Rain and dust mustn't get into the splicer's two sockets when nothing is plugged in. Please design a cover for them that stays on the machine and lifts 90° with a fingertip.

All sizes are from the centre of the socket window, on the wall's outer face. The wall is 1.5 mm thick and the window 22 mm wide by 16 high, with 2 mm corners. A slot 7 mm wide and 1.6 high, 11.2 mm above centre, is there for your use; behind it a space of 7.6 x 3.6 mm is free for 3 mm. The power socket's 10 mm collar, 4.5 mm toward the front, stands 0.5 mm out of the wall. The USB socket stays behind it.

A bumper frames the window with a niche 28.5 mm wide and 7 deep, from 13 mm below centre to 13 above. Those are its heights at the wall; its sill slopes down to 16.5 mm below centre at the bumper's face. Expect -10 to 50 °C and sunlight. We build 1,500 a year.

Cover, seal, hinge and fastening can all be one piece if it is rubber. EPDM stands sun and rain and stays soft at -10 °C.

The flap is 1.5 mm thick and overlaps the window by 0.7 mm at the sides and below. A rim on its back, 1.3 mm deep and 0.15 mm oversize all round, plugs the window and holds the flap shut. Inside the rim the flap is hollowed by another 0.6 mm, because the power socket's collar stands 0.5 mm proud.

Above the window a groove thins it to 0.9 mm over a height of 1 mm, so it bends there. The groove's lips meet at about 1 / (0.45 + 0.6) = 0.95 rad, or 55°, and from there the flap turns about them. At 90° its back has stretched by up to (0.45 x 0.95 + 1.5 x 0.62) / 1 = 136%, or less as the lips give. EPDM takes that, since it breaks only at about 300%, and a rigid plastic would not.

A tongue fills the slot, and its barb stands 0.5 mm over each edge behind the wall. It tapers to 1.2 mm so that it can be pushed in. A thicker tab below the flap gives the finger a hold.

The part in build123d (millimetres):

```python
"""Port flap. Its rim plugs the shell's window; it is lifted by the tab, bends at the thin root along its top, and hangs by a barbed tongue. The window's centre, on the wall's outer face, is at (-64.5, -48, 75); -x points out of the wall, +y to the front and +z up."""

from math import cos, radians, sin
from build123d import *

HALF_WIDTH = 71.5
BUMPER = 7.0
BODY_X = HALF_WIDTH - BUMPER
SHELL_T = 1.5
INNER_X = BODY_X - SHELL_T
PORT_Y = -48.0
PORT_Z = 75.0
PORT_W = 22.0
PORT_H = 16.0
PORT_NICHE_W = 28.5
PORT_LINTEL = 88.0
PORT_SILL = (58.5, 62.0)
FLAP_ROOT = 84.0
FLAP_SLOT, FLAP_BARB, FLAP_HOLLOW = (PORT_Y, 86.2, 7.0, 1.6), 0.5, (PORT_Y, PORT_Z, PORT_W - 2.2, PORT_H - 2.2, 1)
CUT = Mode.SUBTRACT
APART = Mode.PRIVATE
RIGHT = (1, 0, 0)
FRONT = (0, 1, 0)
UP = (0, 0, 1)
AXES = {"x": (FRONT, UP, RIGHT), "y": (RIGHT, UP, FRONT), "z": (RIGHT, FRONT, UP)}


def outline(corners):
    """A sketch through corners (u, v), or (u, v, radius) where they are rounded."""
    points = [c[:2] for c in corners]
    area = sum(a[0] * b[1] - a[1] * b[0] for a, b in zip(points, points[1:] + points[:1]))
    with BuildSketch(mode=APART) as sketch:
        Polygon(*(points if area > 0 else points[::-1]), align=None)
        for radius in sorted({c[2] for c in corners if len(c) > 2 and c[2] > 0}):
            places = [Vector(c[:2]) for c in corners if len(c) > 2 and c[2] == radius]
            fillet([v for v in sketch.vertices() if any((Vector(v) - place).length < 1e-4 for place in places)], radius)
    return sketch.face()


def oblong(u0, u1, v0, v1, radius=0):
    return [(u0, v0, radius), (u1, v0, radius), (u1, v1, radius), (u0, v1, radius)]


def centred(u, v, width, height, radius=0):
    return oblong(u - width / 2, u + width / 2, v - height / 2, v + height / 2, radius)


def handed(corners, side):
    return [(side * c[0], *c[1:]) for c in corners]


def symmetric(half):
    return [*half, *handed([c for c in half if c[0]], -1)[::-1]]


def inset(corners, by):
    """Anticlockwise corners with every side moved inward."""
    moved = []
    for a, b, c in zip(corners[-1:] + corners, corners, corners[1:] + corners[:1]):
        one, two = (Vector(p[1] - q[1], q[0] - p[0]).normalized() for p, q in ((a, b), (b, c)))
        point = Vector(b[:2]) + (one + two) * (by / (1 + one.dot(two)))
        radius = max(b[2] - (by if one.cross(two).Z > 0 else -by), 0.6) if len(b) > 2 and b[2] else 0
        moved.append((point.X, point.Y, radius))
    return moved


def prisms(axis, outlines, start, end, mode=Mode.ADD, draft=0):
    """Outlines extruded along an axis, narrowing by draft from start to end. Corners are (y, z), (x, z) or (x, y)."""
    u, v, way = map(Vector, AXES[axis])
    plane = Plane(way * start, x_dir=u, z_dir=way * (1 if end > start else -1))
    flip = round(plane.y_dir.dot(v))
    solids = []
    for corners in outlines:
        with BuildPart(mode=APART) as feature:
            extrude(outline([(c[0], flip * c[1], *c[2:]) for c in corners]), abs(end - start), dir=UP)
        sides = feature.faces().filter_by(Axis.Z, reverse=True)
        solids.append(plane * (feature.solid().draft(sides, Plane.XY, draft) if draft else feature.solid()))
    if mode != APART:
        add(solids, mode=mode)
    return solids


def prism(axis, corners, start, end, mode=Mode.ADD, draft=0):
    return prisms(axis, [corners], start, end, mode, draft)[0]


def swung(corners, angle, centre=(0, 0), to=None):
    """Corners turned about centre, which is then moved to another place."""
    c, s, to = cos(radians(angle)), sin(radians(angle)), to or centre
    return [(to[0] + (p[0] - centre[0]) * c - (p[1] - centre[1]) * s, to[1] + (p[0] - centre[0]) * s + (p[1] - centre[1]) * c, *p[2:]) for p in corners]


y, z, width, height = FLAP_SLOT
tongue = symmetric([(height / 2, 0), (height / 2, SHELL_T), (height / 2 + FLAP_BARB, SHELL_T), (height / 2 + FLAP_BARB, SHELL_T + 0.8), (0.6, SHELL_T + 2.5)])
half, low, face = PORT_W / 2 + 0.7, PORT_Z - PORT_H / 2 - 0.7, -BODY_X - 1.5
tab = swung(symmetric([(5.5, PORT_SILL[1] + 1, 1), (9, low + 1.5)]), 0, to=(PORT_Y, 0))
with BuildPart() as p:
    prism("x", swung(symmetric([(half, low, 2), (half, PORT_LINTEL - 0.2)]), 0, to=(PORT_Y, 0)), -BODY_X, face, draft=10)
    prism("x", tab, -BODY_X, face - 0.8)
    prism("x", inset(centred(PORT_Y, PORT_Z, PORT_W, PORT_H, 2), -0.15), -BODY_X, -INNER_X - 0.2)
    prism("y", swung(tongue, -90, to=(-BODY_X, z)), y - width / 2, y + width / 2)
    prism("x", centred(PORT_Y, FLAP_ROOT, PORT_NICHE_W, 1), face, face + 0.6, CUT)
    prism("x", centred(*FLAP_HOLLOW), -BODY_X - 0.6, -INNER_X, CUT)

result = p.part
```
